This plate closes the top of a drive bogie and carries the cross slide that steers it at forks. Quantity: 600 a year. From the bogie's centre, x runs along the track and y across.

- Below, at one level: two axle blocks with M5 threads at x ±20, y ±75 mm, and a gearbox with M5 threads at ±23, ±23 mm. The plate holds the gearbox against 21 N m.
- Above: a guide rail across the bogie at x = 0, with M3 screws at y −40, 0 and 40 mm. Its block is 32 mm wide and travels to y ±64.5 mm.
- A carriage on that block must stop when its flank reaches y ±52 mm. The flank begins 1 mm above the plate and lies beyond x ±16.5 mm. It pushes with 364 N.
- Two sensors have M3 screws at x 37 and 47, y ±57 mm.

Wheels begin at y ±95 mm, a crank at x = 72 mm.

The plate ties gearbox and axle blocks together and has to stop a carriage that slides 1 mm above it. It is milled from aluminium 6061-T6 plate, with the stops left standing, so no joint between stops and plate has to take the 364 N.

The plate itself is 84 × 170 mm and 6 mm thick. It reaches forward to x = 52 mm, 5 mm past the last sensor screws. The eight M5 screws are countersunk; raised heads over the gearbox would foul the carriage. The M3 threads for guide rail and sensors go right through.

Four lugs, each 9 × 12 mm and 7 mm high, have their inner faces at y ±52 mm. The two at each side stand 34 mm apart, so the end of the 32 mm guide block, which stands 12.5 mm out past the carriage's flank, passes between them before the flank meets them and both stop. Each lug meets the flank over 9 × 6 mm, which gives 364/(2 × 54) = 3.4 MPa.

CAD program (build123d, mm):

```python
"""Bogie bridge. Its four lugs are the branch carriage's stops."""

from math import copysign, hypot
from build123d import *

def grid(us, vs):
    return [(u, v) for u in us for v in vs]


def both(size):
    return (-size, size)


def in_a_row(count, pitch):
    return [(k - (count - 1) / 2) * pitch for k in range(count)]


def corners(u, v, about=(0, 0)):
    return [(about[0] + a, about[1] + b) for a, b in grid(both(u), both(v))]


CLEAR = {3: 3.4, 4: 4.5, 5: 5.5, 6: 6.6}
GUIDE_PITCH = 40
GEARBOX_HOLES = corners(23, 23)
END_SENSOR_W = 8
END_SENSOR_HOLES = grid((9, 19), [0])
SENSOR_GAP = 1
BASE_HALF = 85
BLOCK_HALF, BLOCK_T, BLOCK_SCREW_X = 30, 20, 20
BLOCK_HOLES = corners(BLOCK_SCREW_X, BASE_HALF - BLOCK_T / 2)
BRIDGE_T = 6
BRANCH_THROW = 35
BRANCH_HALF = 17
BRANCH_BLOCK_L = 59
BRIDGE_FRONT = 52
BRANCH_LUG_XS = (17, 26)
BRANCH_LUG_L = 12
BRANCH_LUG_H = 7
BRANCH_RAIL_L = BRANCH_BLOCK_L + 2 * BRANCH_THROW
BRANCH_SENSORS = [Pos(28, y) for y in both(BRANCH_THROW + BRANCH_HALF + SENSOR_GAP + END_SENSOR_W / 2)]  # their leads run ahead, clear of the wheels
UP = (0, 0, 1)
FAR = (0, 1, 0)
AHEAD = (1, 0, 0)
ADD, CUT, CENTRE = Mode.ADD, Mode.SUBTRACT, [(0, 0)]


def outline(points):
    """A polygon; a third number rounds that corner."""
    with BuildSketch() as sketch:
        Polygon(*[p[:2] for p in points], align=None)
        for u, v, radius in (p for p in points if len(p) > 2 and p[2]):
            fillet(min(sketch.vertices(), key=lambda c: hypot(c.X - u, c.Y - v)), radius)
    return sketch.sketch


def oblong(u0, u1, v0, v1, radius=0):
    return outline([(u0, v0, radius), (u1, v0, radius), (u1, v1, radius), (u0, v1, radius)])


def discs(diameter, points):
    with BuildSketch() as sketch:
        with Locations(*points):
            Circle(diameter / 2)
    return sketch.sketch


def across(axis, at):
    return {"X": Plane.YZ.offset(at), "Y": Plane.XZ.offset(-at), "Z": Plane.XY.offset(at)}[axis]


def pad(sketch, start, end, axis="Z", mode=ADD):
    """Extrudes a sketch between two places on an axis."""
    extrude(across(axis, min(start, end)) * sketch, abs(end - start), dir={"X": AHEAD, "Y": FAR, "Z": UP}[axis], mode=mode)


def pocket(sketch, start, end, axis="Z"):
    pad(sketch, start, end, axis, CUT)


def drill(diameter, start, end, points=CENTRE, axis="Z"):
    pocket(discs(diameter, points), start, end, axis)


def funnel(wide, narrow, mouth, toward, points, axis):
    """Cuts a cone of 90 degrees between two diameters."""
    inward = Vector({"X": AHEAD, "Y": FAR, "Z": UP}[axis]) * copysign(1, toward - mouth)
    with Locations(*[Plane(across(axis, mouth).from_local_coords(p), z_dir=inward) for p in points]):
        Cone(wide / 2, narrow / 2, (wide - narrow) / 2, align=(Align.CENTER, Align.CENTER, Align.MIN), mode=CUT)


def countersink(size, face, back, points=CENTRE, axis="Z", sunk=0):
    """Through holes for ISO 10642 heads that end at face; the cone runs on so far above them."""
    drill(CLEAR[size], face, back, points, axis)
    funnel(2.24 * size + 2 * sunk, size, face - copysign(sunk, back - face), back, points, axis)


def rail_holes(length):
    return in_a_row((length - 10) // GUIDE_PITCH + 1, GUIDE_PITCH)


def holes_at(place, holes):
    """Where a piece's holes fall on the plate that it stands on."""
    return [tuple((place * Pos(*hole)).position)[:2] for hole in holes]


def end_sensor_holes(sensors):
    return [hole for place in sensors for hole in holes_at(place, END_SENSOR_HOLES)]


stop = BRANCH_THROW + BRANCH_HALF
with BuildPart() as bridge:
    pad(oblong(-BLOCK_HALF - 2, BRIDGE_FRONT, *both(BASE_HALF), 4), 0, BRIDGE_T)
    for end, side in corners(1, 1):
        pad(oblong(*sorted(end * x for x in BRANCH_LUG_XS), *sorted((side * stop, side * (stop + BRANCH_LUG_L)))), 0, BRIDGE_T + BRANCH_LUG_H)
    countersink(5, BRIDGE_T, 0, BLOCK_HOLES + GEARBOX_HOLES)
    drill(3, 0, BRIDGE_T, grid([0], rail_holes(BRANCH_RAIL_L)) + end_sensor_holes(BRANCH_SENSORS))

result = bridge.part
```
